The base joint of an industrial robot turns about a fixed, hollow passage for the cables. This part is that passage. Heights are from the floor of its seat in the base.

- Seat in the cast-iron base: bore 89.9 mm, 25 mm deep. Below it the cable hole goes on at 80 mm.
- A rotary shaft seal for a 90 mm shaft sits in the turning turret at 223 to 235 mm. It keeps gear grease out of the passage.
- The turret's top face is at 235 mm. Above it, a rubber boot with a 90 mm mouth needs 12 mm of grip.
- Drive parts surround it: a reducer with a 96 mm bore up to 117 mm, and a gear sleeve with a 94 mm bore from 117 to 206 mm.
- The turret turns ±185° at up to 130°/s.
- A cable bundle 30 mm across runs inside and must not meet a step.
- 2,000 a year.

Seal, boot and seat all call for 90 mm outside, so one plain cylinder serves all three and leaves 2 mm to the gear sleeve. The bore is 80 mm, level with the hole below, so the cables meet no step. That leaves a 5 mm wall.

The 89.9 mm seat makes a press fit 0.1 mm tight, which needs no screws in the cable passage. If the base did not give at all, the seat would press on the tube with 28.4 MPa by the thick-tube formula, and the tube's bore would see 2 × 28.4 × 45² / (45² − 40²) = 271 MPa, which C45 bears.

Length is 235 mm to the turret's top, 3 mm clear and 12 mm of grip: 250 mm.

The seal rubs at only 2.27 rad/s × 45 mm = 0.10 m/s, so ground C45 will do without hardening. The part is turned from tube, which saves boring out a solid bar, and ground outside for seat and lip. Both ends have 0.5 mm chamfers inside and out. That is too little to open the seal's lip: it is about 88 mm across when free, and the tube's end is 89 mm. The bare edge could cut it. A lead-in that began below 88 mm would come out of the boot's grip, as the boot's mouth is only 12 mm deep and stops on the tube's end. So the seal goes on over a tapered fitting sleeve, 85 mm across at its top and about 91 mm at its skirt. The skirt is 0.5 mm thick and slips 10 mm down over the tube, to 240 mm, so it covers the edge and stays clear of the turret. Once the seal is home, its lip lies on the ground tube below the skirt, and the sleeve is lifted off before the boot goes on. A spare seal needs the same sleeve.

The part in OpenSCAD (millimetres):

```openscad
// Cable tube. Here z is counted from the underside of the base: the floor of the seat is at z = 190.

$fn = 180;

TUBE_D = 90;
TUBE_BORE = 80;
TUBE_Z = [190, 440];
lead = 0.5;  // chamfer on every end edge

// The top chamfer is too small to open the shaft seal's lip: the seal goes on over a tapered fitting sleeve
module cable_tube() {
    outside = TUBE_D / 2;
    inside = TUBE_BORE / 2;
    start = TUBE_Z[0];
    end = TUBE_Z[1];

    rotate_extrude()
        polygon([
            [outside - lead, start],
            [outside, start + lead],
            [outside, end - lead],
            [outside - lead, end],
            [inside + lead, end],
            [inside, end - lead],
            [inside, start + lead],
            [inside + lead, start]
        ]);
}

cable_tube();
```
